Three planet gears turn on 6 mm hardened pins held at one end by a carrier. This part holds the other ends. The pins stand 15.75 mm off the axis, 120 degrees apart, and reach 3 mm past the face on which the planets' 12 mm thrust washers run. Three M4 screws, midway between the pins on the same radius, pull the part toward the carrier against spacers. A sun gear of 14 mm diameter passes through the middle, and the surrounding bore is 47 mm. Behind the washer face there is 10.7 mm of room, screw heads included. Each pin carries up to 635 N, shared by its two ends, at 1,200 rpm in grease. The yearly quantity is 2,000.

A flat disc does the job: 3 mm of S355, laser-cut to 42 mm, which leaves 2.5 mm to the bore around it.

- With half the load, each pin presses 318 N / (6 x 2.7 mm) = 20 MPa into its hole, less the chamfer, so plain structural steel is enough.
- A laser edge isn't accurate enough for a press fit. The pin holes are drilled and reamed to 5.98 mm, all in one setting, to hold their spacing.
- A small chamfer leads in the pins, since all three enter together.
- The centre hole is 16 mm and clears the sun gear by 1 mm all round.
- The screw holes are 4.5 mm. The pins set the position, and the screws only clamp.

Tumbling takes off burrs that could otherwise get into the gears.

The part in CadQuery (millimetres):

```python
"""Carrier plate. z = 0 is the face under the screw heads; the washers run on the top face, z = 3, where the pins enter."""

import cadquery as cq

PIN_GRIP = 0.02
EDGE = 0.3
CLEAR = {2.5: 2.9, 3: 3.4, 4: 4.5, 5: 5.5, 6: 6.6}
MODULE = 0.7
SUN_Z = 18
PLANET_Z = 27
PLANETS = 3
ORBIT = MODULE * (SUN_Z + PLANET_Z) / 2
PIN_D = 6
CHEEK_D, CHEEK_T, CHEEK_HOLE = 42, 3, 16  # carrier plate

plate = (
    cq.Workplane("XY")
    .circle(CHEEK_D / 2)
    .circle(CHEEK_HOLE / 2)
    .extrude(CHEEK_T)
    .faces(">Z")
    .workplane(origin=(0, 0, CHEEK_T))
    .polarArray(ORBIT, 0, 360, PLANETS)
    .cskHole(PIN_D - PIN_GRIP, PIN_D + 2 * EDGE, 90)
    .faces(">Z")
    .workplane(origin=(0, 0, CHEEK_T))
    .polarArray(ORBIT, 180 / PLANETS, 360, PLANETS)
    .hole(CLEAR[4])
)

result = plate
```
